Two neutral bars stand on either side of a load center, and the supply's neutral cable lands on the right one only. This part joins them behind the insulating base and also lets the neutral be bonded to the steel box.

Requirements, from the midpoint between the bars (x right, y up):

- Clinched M6 studs at x ±100.3, y 0 carry the bars.
- Two brackets from the neutral rails are riveted on at x ±68.5, y 3.5, with 4 mm rivets.
- An M6 x 1 bonding screw at x +120, y 0 must be held captive here, and clamps this part to the box through a spacer 14 mm across.
- The channel behind the base is 19.8 mm wide, closed at x -110 and open to the right.
- Up to 100 A may cross from left to right; copper is held to 3.5 A/mm².
- Indoor use, 100,000 a year.

The channel limits the width, so the strap is copper: a flat blank 19 mm wide and 2.5 mm thick. Its narrowest place in the current's way is beside a rivet hole, where (19 - 4.1) x 2.5 = 37 mm² carries 100 A at 2.7 A/mm².

Everything lies in one plane, so the part is pierced and blanked with no bends. The two stud holes are 6 mm, for clinching. The 4.1 mm rivet holes sit 3.5 mm off the centre line, where the brackets land.

The right end runs past the bar to form the bonding tab. Its hole is tapped M6, and two and a half turns of thread are enough to keep the screw captive. The end is rounded about that hole and covers the whole spacer. The left end is square with small radii and stops at x -109.3, inside the channel.

Tin plating keeps the joints with the tinned aluminium bars sound.

The model, in build123d:

```python
"""Cross strap. Links the neutral bars; its round end is the bonding tab."""

from build123d import *

SIDES = LEFT, RIGHT = -1, 1
BAR_X = 100.3
STRAP_Y = 403.5
STRAP_WIDE = 19
STRAP = 2.5
BOND_X = 120
FOOT_Y = 407
FOOT_RIVET = 68.5
FOOT_HOLE = 4.1


def outline(points):
    """A polygon; a third number rounds that corner."""
    with BuildSketch() as sketch:
        Polygon(*[p[:2] for p in points], align=None)
        for x, y, r in (p for p in points if p[2:] and p[2]):
            fillet(sketch.vertices().sort_by_distance((x, y, 0))[0], r)
    face = sketch.face()
    return face if face.normal_at().Z > 0 else -face


half = STRAP_WIDE / 2
with BuildPart() as strap:
    with BuildSketch():
        add(outline([(-BAR_X - 9, -half, 1.5), (BOND_X + half, -half, 9), (BOND_X + half, half, 9), (-BAR_X - 9, half, 1.5)]))
    extrude(amount=STRAP)
    with Locations((-BAR_X, 0), (BAR_X, 0), (BOND_X, 0)):
        Hole(3)
    with Locations([(s * FOOT_RIVET, FOOT_Y - STRAP_Y) for s in SIDES]):
        Hole(FOOT_HOLE / 2)

result = strap.part
```
